The foot is the inlet of a suction pool cleaner, between the floor and the valve. Datum: floor at z = 0 on the foot's vertical axis, x toward the hose.
- A soft disc turns freely on it: bore 105 mm, hub from z 15.5 to 18.5.
- A soft pad pushes on from below. Its six hollow treads, the first 30° from x, are open inside between radii 35.5 and 51.75 mm, from z 3 up. Their lips reach in to radius 50.15 at z 10 to 11. The 20 mm ways between treads stay open; they are 12.7 mm high and widen by 5° a side toward the floor, and the pad is 2.5 mm thick beside and above them.
- The valve's spigot, 65.8 × 43 mm with 4 mm corners and 5 mm long, enters along a line rising at 45° from z 44; its shoulder lies 20 mm up that line. The valve is of ASA, and is cemented in.
- Two 5.8 mm snap studs along y, at x −13, z 55.5, hold the cover, whose wings sweep debris off the disc; they catch 20.5 mm from the middle.
- Half of 7 m³/h enters at the sides, above the disc, with 10 mm debris.
- The valve pulls with 80 N at 45°.
- Chlorine, sun; 30,000 a year.

Valve, disc, pad and cover all meet here, so I make one moulding of ASA, which stands sunlight and can be cemented to the valve.

A neck of 51.75 mm radius leaves the disc 0.75 mm a side. Above it a 3 mm flange of 58 mm radius covers the disc's bore by 5.5 mm. Below, the neck is cut into six legs that enter the treads. Each has a square shoulder, 1.6 mm deep, for the pad's lip. The upward part of the pull, 57 N, hangs on about 163 mm of shoulder: 0.22 MPa on average.

The throat has 3 mm walls and is about 41 mm wide inside. It ends in a socket 5.3 mm deep, but only about 2.2 mm along the lower edge, where the upright rear wall cuts into it; there is about 0.1 mm a side for cement. Each side wall has a 40 × 12 mm window just above the flange, which passes 10 mm debris, and a 6 mm hole for a stud.

The core forms neck, legs and throat. The pad's groove, the windows, the stud holes and the upper half of the slanted socket need slides.

The part in CadQuery (millimetres):

```python
"""Foot. The inlet adapter: flange, journal for the disc, six legs for the pad, and the throat that leads to the valve."""

import math
import cadquery as cq

SLOPE = 45
STEM_Z = 44  # height at which the stem, the slanted line along which the valve enters, crosses the foot's axis
DRAFT = 1
CORE_DRAFT = 0.6
PLAY = 0.25  # a side, between the legs and the treads' walls
FLANGE_R, FLANGE_Z, FLANGE_T = 58, 22, 3
NECK_R, NECK_Z, NECK_T = 51.75, 7, 3.3  # the disc's journal
PAD_LIP, PAD_LIP_Z, PAD_LIP_H = 1.6, 10, 3.4  # hooks over a square shoulder
PAD_R, PAD_MOUTH_R, PAD_T, PAD_TOP = 60, 33, 2.5, 15.2
CHANNELS = 6
CHANNEL_W = 20
TREAD_DRAFT = 5
THROAT_FRONT, THROAT_HALF = -45, 23.5
WINDOW_X, WINDOW_L, WINDOW_H = -2, 40, 12  # takes what the wings sweep off the disc, and limits the disc's grip; half of the water passes the floor
WALL = 3
JOINT = 20
LAP, LAP_T = 5, 1.5  # spigot of the body in the foot
PIVOT = 85
CHAMBER_R = 6
SEAT_ANGLE = 21
CHAMBER_HALF, CHAMBER_CORNER = 20, 2.5
STUD_X = -13
STUD_Z = 55.5
STUD_D = 6
STEM = cq.Location((0, 0, STEM_Z), (0, 1, 0), 90 - SLOPE)
FLANGE_UNDER = FLANGE_Z - FLANGE_T
CHANNEL_H = PAD_TOP - PAD_T


def tan(degrees):
    return math.tan(math.radians(degrees))


def on_stem(x, z):
    """A point of the stem, as (x, z) in the side view."""
    point = (STEM * cq.Location((x, 0, z))).toTuple()[0]
    return point[0], point[2]


def turned(*points):
    """A solid of revolution about z through (radius, z) points."""
    return cq.Workplane("XZ").polyline(points).close().revolve(360, (0, 0, 0), (0, 1, 0))


def wedge(half, z0, z1, draft, reach=150):
    """All that lies within half of y = 0 at z1; it widens by the draft toward z0."""
    low = half + (z1 - z0) * tan(draft)
    return (
        cq.Workplane("YZ")
        .polyline([(-low, z0), (low, z0), (half, z1), (-half, z1)])
        .close()
        .extrude(reach, both=True)
    )


def channels(grow, top):
    """The arched ways under the pad, wider by grow on each side"""
    half = lambda z: CHANNEL_W / 2 + grow + (CHANNEL_H - z) * tan(TREAD_DRAFT)
    way = (
        cq.Workplane("YZ", origin=(PAD_MOUTH_R - 8, 0, 0))
        .polyline([(-half(-1), -1), (half(-1), -1), (half(top), top), (-half(top), top)])
        .close()
        .extrude(PAD_R - PAD_MOUTH_R + 10)
    )
    return [way.rotate((0, 0, 0), (0, 0, 1), k * 360 / CHANNELS) for k in range(CHANNELS)]


def seat_x(z, radius=CHAMBER_R):
    """Half the width of the valve's chamber, a V in the side view, at z up the stem."""
    return radius / math.cos(math.radians(SEAT_ANGLE)) + (PIVOT - z) * tan(SEAT_ANGLE)


def lap_section(grow):
    """The valve chamber's mouth at the joint, grown all round."""
    return (
        cq.Sketch()
        .rect(2 * (seat_x(JOINT) + grow), 2 * (CHAMBER_HALF + grow))
        .vertices()
        .fillet(CHAMBER_CORNER + grow)
    )


def throat(inset, bottom):
    """The foot's throat, less inset all round; it ends at the joint."""
    half_x, over = seat_x(JOINT) + 3.5 - inset, 0.5 * bool(inset)
    front, knee, rear = on_stem(-half_x, JOINT + over), on_stem(-half_x - 0.2, JOINT - LAP - 3), on_stem(half_x + inset, JOINT)
    rear = (rear[0] - inset, rear[1] + inset + over * math.sqrt(2))
    body = (
        cq.Workplane("XZ")
        .polyline([
            (THROAT_FRONT + inset - (FLANGE_Z - bottom) / 2, bottom),
            (rear[0] + (rear[1] - bottom) * tan(DRAFT), bottom),
            rear,
            front,
            knee,
        ])
        .close()
        .extrude(2 * THROAT_HALF, both=True)
        .intersect(wedge(THROAT_HALF - inset, bottom - 1, front[1] + 1, CORE_DRAFT))
    )
    joint = cq.Plane(STEM * cq.Location((0, 0, JOINT - 1)))
    return (
        body.edges()
        .filter(
            lambda e: abs(e.Center().y) > 5
            and e.Center().z > bottom + 1
            and joint.toLocalCoords(e.Center()).z < 0
        )
        .fillet(CHAMBER_CORNER + 1.5 - inset)
    )


def foot_socket():
    return (
        cq.Workplane(cq.Plane(STEM * cq.Location((0, 0, JOINT - LAP - 0.3))))
        .placeSketch(lap_section(LAP_T))
        .extrude(LAP + 2, taper=-DRAFT)
    )


def foot_ports(depth=8):
    """The side windows and the holes for the cover's studs."""
    side = cq.Workplane("XZ", origin=(0, -(THROAT_HALF - WALL - 1), 0))
    window = (
        side.center(WINDOW_X, FLANGE_Z + 1.5 + WINDOW_H / 2)
        .slot2D(WINDOW_L, WINDOW_H)
        .extrude(depth, taper=-0.6)
    )
    stud = side.center(STUD_X, STUD_Z).circle(STUD_D / 2).extrude(depth)
    return window.union(stud).mirror("XZ", union=True)


def foot_neck(bore=NECK_R - NECK_T):
    """The disc's journal, and below it the groove for the pad's lip"""
    return turned((bore, FLANGE_UNDER), (bore + 0.2, NECK_Z), (NECK_R - 1, NECK_Z), (NECK_R - 0.05, NECK_Z + 1.6), (NECK_R, PAD_LIP_Z - 0.2),
                  (NECK_R - PAD_LIP, PAD_LIP_Z - 0.05), (NECK_R - PAD_LIP, PAD_LIP_Z + 1.1), (NECK_R - 0.1, PAD_LIP_Z + PAD_LIP_H), (NECK_R, FLANGE_UNDER))


foot = (
    turned((0, FLANGE_UNDER), (FLANGE_R, FLANGE_UNDER), (FLANGE_R - 0.1, FLANGE_Z), (0, FLANGE_Z))
    .faces(">Z")
    .edges("%CIRCLE")
    .fillet(1.5)
    .union(foot_neck())
)
for way in channels(PAD_T + PLAY, PAD_TOP):
    foot = foot.cut(way)

foot = foot.union(throat(0, FLANGE_Z - 1))
flange_top = foot.faces("|Z").faces(">Z").val()
foot = foot.newObject(flange_top.innerWires()[0].Edges()).fillet(1.2)

result = foot.cut(throat(WALL, FLANGE_UNDER - 1)).cut(foot_socket()).cut(foot_ports())
```
